Four members tie together the two long side beams of a robot cell's floor base and support the deck on which the robot's column stands. The side beams' inner faces are 580 mm apart, their undersides are 20 mm above the floor, and the deck's underside is at 140 mm; two of the members flank the column, which can tilt the deck with 1,147 N m. Sensor, motor and emergency-stop leads run lengthwise through the base, 200 mm either side of its middle and 110 mm above the floor, and must pass: at most three on one side, 7, 5 and 4 mm thick. The base is welded and painted, stands indoors, and takes 800 of these a year.

The space between floor clearance and deck is 120 mm high, and a 60 × 120 × 5 mm hollow section in S235 fills it. Deck and side beams then meet it flush for welding. Sawn square at 580 mm, it needs no other shaping at its ends.

If the two members beside the column share the tilting load, each takes 573 N m. With the lead holes cut away the section modulus is about 41,000 mm³, so the stress is about 14 MPa. The section is chosen for its height and for a stiff floor under a long arm, not for strength.

Two 22 mm holes pass through both upright walls, 200 mm either side of the middle and 30 mm above the beam's centre line. They leave room for a rubber bush with the leads side by side in it. All four members are drilled alike, so any of them fits any of the four places. Upside down, though, the holes would lie 60 mm too low, so each member is tacked with its holes toward the deck.

The part in build123d (millimetres):

```python
"""Cross beam. It lies along z, with one sawn end at z = 0 and the section's middle at x = y = 0; +y is up in the base."""

from collections import defaultdict, namedtuple
from functools import cache
from build123d import *

BASE_W = 700
BEAM = (60, 120, 5)
X = Vector(1, 0, 0)
Bore = namedtuple("Bore", "at along d depth m thread pitch head sink cone blind reamed", defaults=(0, 0, 0, 0, 0, 0, False, False))


def both(v):
    return (-v, v)


def plain(at, along, d, depth):
    return Bore(Vector(at), Vector(along), d, depth)


def drill(holes):
    """Cuts the holes from the piece that is being built."""
    tools = []
    for h in holes:
        r, first = h.d / 2, (h.m or h.d) / 2
        if h.sink:
            mouth = [(h.head / 2, -0.5), (h.head / 2, h.sink), (first, h.sink)]
        elif h.cone:
            mouth = [(h.cone / 2 + 0.5, -0.5), (first, h.cone / 2 - first)]
        else:
            mouth = [(first, -0.5)]
        thread = [(first, h.thread), (r, h.thread)] if h.m and h.blind else []
        end = [(r, h.depth), (0, h.depth + 0.6 * r)] if h.blind else [(first, h.depth + 0.8), (0, h.depth + 0.8)]
        section = Face(Wire.make_polygon([(u, 0, v) for u, v in [(0, -0.5), *mouth, *thread, *end]]))
        tools.append(Solid.revolve(section, 360, Axis.Z).moved(Plane(h.at, z_dir=h.along).location))
    add(tools, mode=Mode.SUBTRACT)


def break_edges(piece, t, size):
    """Both edges of each cut face of a sheet or tube that is t thick."""
    normals = defaultdict(list)
    for face in piece.faces():
        for edge in face.edges():
            normals[edge].append(face.normal_at(edge @ 0.5))
    if size:
        chamfer([e for e, (a, b) in normals.items() if abs(a.dot(b)) < 0.01 and abs(e.length - t) > 0.01], size)


def box_tube(w, h, wall, length):
    """Hollow section along z, from z = 0."""
    with BuildSketch() as section:
        RectangleRounded(w, h, 2 * wall)
        RectangleRounded(w - 2 * wall, h - 2 * wall, wall, mode=Mode.SUBTRACT)
    extrude(section.sketch, length)


CROSS_BEAM_L = BASE_W - 2 * BEAM[0]
LEAD_Y = 200
LEAD_UP = 30


def cross_beam_holes():
    """Ways for the leads of the pallet sensors, the conveyor's motor and its emergency stop."""
    return [plain((BEAM[0] / 2, LEAD_UP, CROSS_BEAM_L / 2 + y), -X, 22, BEAM[0]) for y in both(LEAD_Y)]


def sawn(w, h, wall, length, holes=(), edge=0):
    with BuildPart() as tube:
        box_tube(w, h, wall, length)
        break_edges(tube, wall, edge)
        if holes:
            drill(holes)
    return tube.part


@cache
def make_cross_beam():
    return sawn(*BEAM, CROSS_BEAM_L, cross_beam_holes())


result = make_cross_beam()
```
